- Ends a soft cable carrier band and anchors its two cables. One piece stands on a machine bed, an identical one on a moving arm; 120 a year in all.
- Datum: X from the band's end, away from the band; Y from its middle; Z from its centre line.
- Bed or arm: flat face at Z −15, M4 threads at X 27, Y ±12. The arm ends at X 39 and Y −16, and has a 6.5 mm hole below the clamp's screw at Y 19; on the bed the clamp is closed before the piece is screwed down.
- Band: closed section 60 × 24 mm with 1.5 mm walls. A bar 2 mm thick clamps its lower wall from below, with M3 screws at X −13, Y ±12.
- Cables: 4.2 mm thick, at Y ±10, Z 0. A clamp 12 mm long presses them from above; its M3 threads face down at X 4.5, Y ±19. Behind it the cables are tied down.
- Pull: about 30 N in an emergency stop.
- Indoor air; wiped with alcohol.

Band and cables each need their own hold, so that neither hangs on the other. With 30 N of pull the sizes follow from the interfaces. The piece is milled from 6061-T6 and anodised against the alcohol.

The band slides over a spigot 57 × 21 mm and 18 mm long, which fills its inside. The spigot is an open U with 5 mm walls. Its floor has the M3 threads for the clamp bar, so the band is pressed over an area and does not tear at its holes.

Next comes a 12 mm long anvil with two half-round grooves at Z 0. The cables therefore enter on the band's centre line. The clamp's screws come from below, with their heads sunk 9 mm.

The sole lies 3 mm below the band, which leaves the 2 mm clamp bar 1 mm clear of the bed. Its 3 mm floor runs on to X 47, where three slots 6 mm wide form teeth for cable ties. Teeth flush with the sole would lie flat on the bed, and no tie would pass beneath them there. The sole is therefore relieved by 1.5 mm from X 40 to the end, over the full width; a tie about 1.1 mm thick has room, and the teeth keep 1.5 mm.

The model, in build123d:

```python
"""Right carrier end."""

from functools import cache
from build123d import *

CUTTER_R, TIGHT_R = 3.5, 2.6  # inside corners of milled pockets, and where room is short
RIGHT_W = 60
CARRIER_T = 24
CARRIER_WALL = 1.5
END_FLOOR_T = 3
CLAMP_L = 12
CHEEK_L, CHEEK_T, CHEEK_TOP = 34, 4, (2, -2)
COMB_L, COMB_HEEL, COMB_GAP, COMB_PITCH = 47, 5, 6, 17
COMB_RELIEF_X, COMB_RELIEF = 40, 1.5  # lets the ties pass between teeth and bed
RIGHT_END_SCREWS = ((27, -12), (27, 12))
RIGHT_SPIGOT_L = 18
SPIGOT_WALL = 5
BAND_SCREW_EDGE, BAND_SCREW_Y = 5, 12  # from the spigot's tip and its middle
CABLE_D = 4.2
CABLE_PITCH = 20
CLAMP_PLAY = 0.5
CLAMP_SCREW_X, CLAMP_SCREW_Y, CLAMP_SCREW_SEAT = 4.5, 19, -6
CLEAR = {2.5: 2.7, 3: 3.4, 4: 4.5, 5: 5.5, 6: 6.6}
COUNTERBORE = {3: 6.5, 4: 8, 5: 10, 6: 11}
BOTH = (-1, 1)
PX = (1, 0, 0)
UP = (0, 0, 1)
DOWN = (0, 0, -1)


def span(size, middle=0):
    return middle - size / 2, middle + size / 2


def row(count, pitch):
    return [(k - (count - 1) / 2) * pitch for k in range(count)]


def facing(way, points):
    """Places at the points, with their z along way."""
    return [Location(Plane(p, z_dir=way)) for p in points]


def slab(x, y, z, mode=Mode.ADD):
    with Locations((sum(x) / 2, sum(y) / 2, sum(z) / 2)):
        Box(abs(x[1] - x[0]), abs(y[1] - y[0]), abs(z[1] - z[0]), mode=mode)


def pad(plane, u, v, w, radius, mode=Mode.ADD):
    """A rectangle u by v with round corners on the plane, extruded from w[0] to w[1]."""
    with BuildSketch(plane.offset(w[0])) as outline:
        with Locations((sum(u) / 2, sum(v) / 2)):
            RectangleRounded(u[1] - u[0], v[1] - v[0], radius)
    extrude(outline.sketch, amount=w[1] - w[0], dir=plane.z_dir, mode=mode)


def pocket(plane, u, v, w, radius=CUTTER_R):
    pad(plane, u, v, w, radius, Mode.SUBTRACT)


def profile(plane, corners, w, mode=Mode.ADD):
    """An outline of (u, v) or (u, v, radius) corners on the plane, extruded from w[0] to w[1]."""
    with BuildSketch(plane.offset(w[0])) as outline:
        Polygon(*[c[:2] for c in corners], align=None)
        for u, v, radius in (c for c in corners if len(c) == 3):
            fillet(outline.vertices().sort_by_distance((u, v, 0))[0], radius)
    extrude(outline.sketch, amount=w[1] - w[0], dir=plane.z_dir, mode=mode)


def symmetric(half):
    return [*half, *[(-c[0], *c[1:]) for c in reversed(half)]]


@cache
def turned(*outline):
    """A solid of (radius, z) corners about z."""
    with BuildPart() as part:
        with BuildSketch(Plane.XZ):
            Polygon((0, outline[0][1]), *[c for c in outline if c[0]], (0, outline[-1][1]), align=None)
        revolve(axis=Axis.Z)
    return part.part


def bore(face, points, *outline, mode=Mode.SUBTRACT):
    shape = turned(*outline)
    with Locations(*facing(face, points)):
        add(shape, mode=mode)


def drill(face, points, d, depth, blind=False):
    """Holes in the face that looks along `face`; a blind one ends in the drill's point."""
    bore(face, points, (d / 2, 0), (d / 2, -depth), (0, -depth - 0.3 * d * blind))


def counterbore(face, points, d, sink, depth):
    bore(face, points, (COUNTERBORE[d] / 2, 0), (COUNTERBORE[d] / 2, -sink), (CLEAR[d] / 2, -sink), (CLEAR[d] / 2, -depth))


CLAMP_SCREWS = [(CLAMP_SCREW_X, s * CLAMP_SCREW_Y) for s in BOTH]
width = RIGHT_W
spigot = RIGHT_SPIGOT_L
screws = RIGHT_END_SCREWS
comb = True

under, spigot_w, spigot_t = -CARRIER_T / 2, width - 2 * CARRIER_WALL, CARRIER_T - 2 * CARRIER_WALL
sole = under - END_FLOOR_T * comb
floor = sole + END_FLOOR_T
with BuildPart() as part:
    slab((-COMB_HEEL, COMB_L) if comb else (0, CHEEK_L), span(width), (sole, floor))
    cheek_x, channel_y = CLAMP_L + CLAMP_PLAY, spigot_w / 2 - SPIGOT_WALL
    profile(Plane.XZ, [(0, floor), (CHEEK_L, floor), (CHEEK_L, CHEEK_TOP[1]), (cheek_x, CHEEK_TOP[0]), (cheek_x, 0), (0, 0)], span(width))
    pocket(Plane.XY, (CLAMP_L, COMB_L), span(width - 2 * CHEEK_T), (floor, CHEEK_TOP[0]))  # round corners
    slab((CLAMP_L, CHEEK_L), span(width - 2 * CHEEK_T), (0, CHEEK_TOP[0]), Mode.SUBTRACT)
    profile(Plane.YZ, symmetric([(spigot_w / 2, -spigot_t / 2), (spigot_w / 2, spigot_t / 2), (channel_y, spigot_t / 2),
                                 (channel_y, SPIGOT_WALL - spigot_t / 2, CUTTER_R)]), (-spigot, 0))
    for y in row(3, COMB_PITCH) if comb else ():  # teeth for cable ties
        pocket(Plane.XY, span(2 * COMB_GAP, COMB_L), span(COMB_GAP, y), (sole, floor), TIGHT_R)
    if comb:  # room for the ties beneath the teeth
        slab((COMB_RELIEF_X, COMB_L), span(width), (sole, sole + COMB_RELIEF), Mode.SUBTRACT)
    drill(PX, [(CLAMP_L, y, 0) for y in span(CABLE_PITCH)], CABLE_D, CLAMP_L)
    drill(DOWN, [(BAND_SCREW_EDGE - spigot, s * BAND_SCREW_Y, -spigot_t / 2) for s in BOTH], 3, SPIGOT_WALL)
    counterbore(DOWN, [(*p, sole) for p in CLAMP_SCREWS], 3, CLAMP_SCREW_SEAT - sole, -sole)
    drill(UP, [(*p, floor) for p in screws], CLEAR[4], END_FLOOR_T)

result = part.part
```
